- Job: in a small quadcopter, four arms meet between two flat plates. This part sits in the middle and passes an inward crash blow on one arm to the other three, before the arm's screws take it.
- Datum: the craft's centre, x across and y along.
- The plates above and below are 3.5 mm apart, as thick as the arms.
- Each arm ends in a round tongue, 6 mm in diameter, centred at (±7.84, ±9.29) mm. A 2.2 mm slot for an M2 screw runs out through its inner end and leaves two prongs, with tips rounded to 0.8 mm, that end 1.91 mm inward of that centre. The arms come in at 35 degrees to the x axis.
- The arms' screws have 0.1 mm of play all round.
- An arm must slide straight out along its own axis while this part stays shut in.
- M2 screws stand at (±12.75, ±12.75) mm.
- Dry, dusty outdoor use; 2,000 a year.

The load lies in the plane of the plates, so a flat piece does the job. I rout it from 3.5 mm phenolic laminate, the height of the gap, so the plates hold it without a fastener of its own.

Four sockets of 6.1 mm diameter take the tongues. That leaves 0.05 mm round the tongue's flanks, but its slotted end would fall short of a plain round socket's bottom. Pushed straight in, the prongs would touch the socket's sides only after 0.10 mm, and in a part 21 mm long one of them only after 0.22 mm, while the screws stop the arm at 0.1 mm. Such a socket would not take the blow before the screws.

The bottom of each socket is therefore a flat seat, square to the arm and 1.91 mm from the tongue's centre, where the prongs end. Both prongs bear on it while the screws still have their 0.1 mm. They touch it 1.9 mm to either side of the arm's axis. The seat's corners are rounded to 0.5 mm, for a cutter of 1 mm, and leave it flat for 2.1 mm to either side. Each arm is pushed home on its seat before its screws are tightened, so that no gap is left there. A blow then presses this part straight against the prongs of the opposite arm and of the neighbour across the craft. From the neighbour on the same side, left or right, it backs away, and meets that tongue only with the socket's flank. Of its movement 0.72 goes to close the 0.05 mm there, so they touch after 0.05 / 0.72 = 0.07 mm, with 0.03 mm left at the screws. The play at the flank must therefore stay under 0.07 mm when the parts are routed.

The outline is 18 × 23 mm; a length of 21 mm would leave no room beside the seats for the rounding of the cups' tips. Its corners would lie inside the sockets, so each socket becomes an open cup that spans roughly 130 degrees on the inner side of its tongue. Nothing reaches round the outer half, and the arm slides out freely. The M2 screws stand clear outside the corners.

The tips of the cups are rounded to 0.5 mm, since sharp laminate points would chip. A 7 mm hole in the middle leaves 6.4 mm of material between it and each socket.

CAD program (FreeCAD, mm):

```python
"""Key. Its four sockets take the tongues of the arms on flat seats, so that a blow on one arm is shared by all"""

import FreeCAD as App
import Part
from FreeCAD import Vector
from math import atan2, cos, degrees, hypot, radians, sin

ARM_T = 3.5
ROTOR_X, ROTOR_Y = 63.5, 48.5
STACK = 25.5  # standard controller pattern
ARM_ANGLE = degrees(atan2(ROTOR_Y - STACK / 2, ROTOR_X - STACK / 2))
STACK_U = -hypot(ROTOR_X - STACK / 2, ROTOR_Y - STACK / 2)  # u runs outward along an arm, from its motor
TONGUE_U = STACK_U - 6
TONGUE_D = 6
KEY_PLAY = 0.1
KEY_W, KEY_L, KEY_BORE = 18, 23, 7
KEY_SEAT = 1.91  # inward from a tongue's centre, where its prongs end

tongue_x, tongue_y = ROTOR_X + TONGUE_U * cos(radians(ARM_ANGLE)), ROTOR_Y + TONGUE_U * sin(radians(ARM_ANGLE))

# fills the bottom of each socket up to its seat
seat = Part.makeBox(2, TONGUE_D, ARM_T, Vector(-KEY_SEAT - 2, -TONGUE_D / 2, 0))
socket = Part.makeCylinder((TONGUE_D + KEY_PLAY) / 2, ARM_T).cut(seat)

key = Part.makeBox(KEY_W, KEY_L, ARM_T, Vector(-KEY_W / 2, -KEY_L / 2, 0))
for side in (-1, 1):
    for end in (-1, 1):
        angle = degrees(atan2(end * sin(radians(ARM_ANGLE)), side * cos(radians(ARM_ANGLE))))
        turned = socket.rotated(Vector(0, 0, 0), Vector(0, 0, 1), angle)
        key = key.cut(turned.translated(Vector(side * tongue_x, end * tongue_y, 0)))

upright = [e for e in key.Edges if e.BoundBox.ZLength > ARM_T / 2]
key = key.makeFillet(0.5, upright)
key = key.cut(Part.makeCylinder(KEY_BORE / 2, ARM_T))

result = key
Part.show(result)
```
